On top of a robot's elbow stands a hollow post that guides a thick welding hose. This is the piece between post and elbow.

The post is a steel tube, 48.3 across with a 3.2 wall and 200 long, welded on upright. A solid plate closes its upper end. The elbow has a faced pad 66 mm square with four M5 threads on a 54 mm square, centred under the tube. A long driver reaches the screws from above, beside the tube.

Assume the hose pulls 100 N sideways, 250 mm above the pad, in any direction. The welded post is powder coated and baked as one. Volume: 400.

The pull gives 100 N × 0.25 m = 25 N m. Along a diagonal the outer screws are 76 mm apart, so one of them holds about 330 N. The plate bends between that screw and the tube, over 14 mm: on a strip 25 wide and 4.76 thick that is roughly 50 MPa. S235 of that thickness does it, and it takes a fillet to a 3.2 wall well.

The outline is the pad's own, 66 square with 5 mm corners. The M5 holes are 5.5. About 10 mm remains between each screw head and the tube, for the weld.

A 10 mm hole in the middle matters more than it looks. The tube is shut at the top, so without it the air inside could not escape during welding and baking. The pad covers it afterwards. The plate is laser cut, with nothing left to machine.

The part in CadQuery (millimetres):

```python
"""Post foot."""

import cadquery as cq

CLEAR = {3: 3.4, 4: 4.5, 5: 5.5, 6: 6.6, 8: 9, 10: 11, 12: 13.5, 16: 18}
PLATE = 4.76

result = (
    cq.Workplane("XY")
    .rect(66, 66)
    .extrude(PLATE)
    .edges("|Z")
    .fillet(5)
    .faces(">Z")
    .workplane(origin=(0, 0, PLATE))
    .hole(10)
    .faces(">Z")
    .workplane(origin=(0, 0, PLATE))
    .rarray(54, 54, 2, 2)
    .hole(CLEAR[5])
)
```
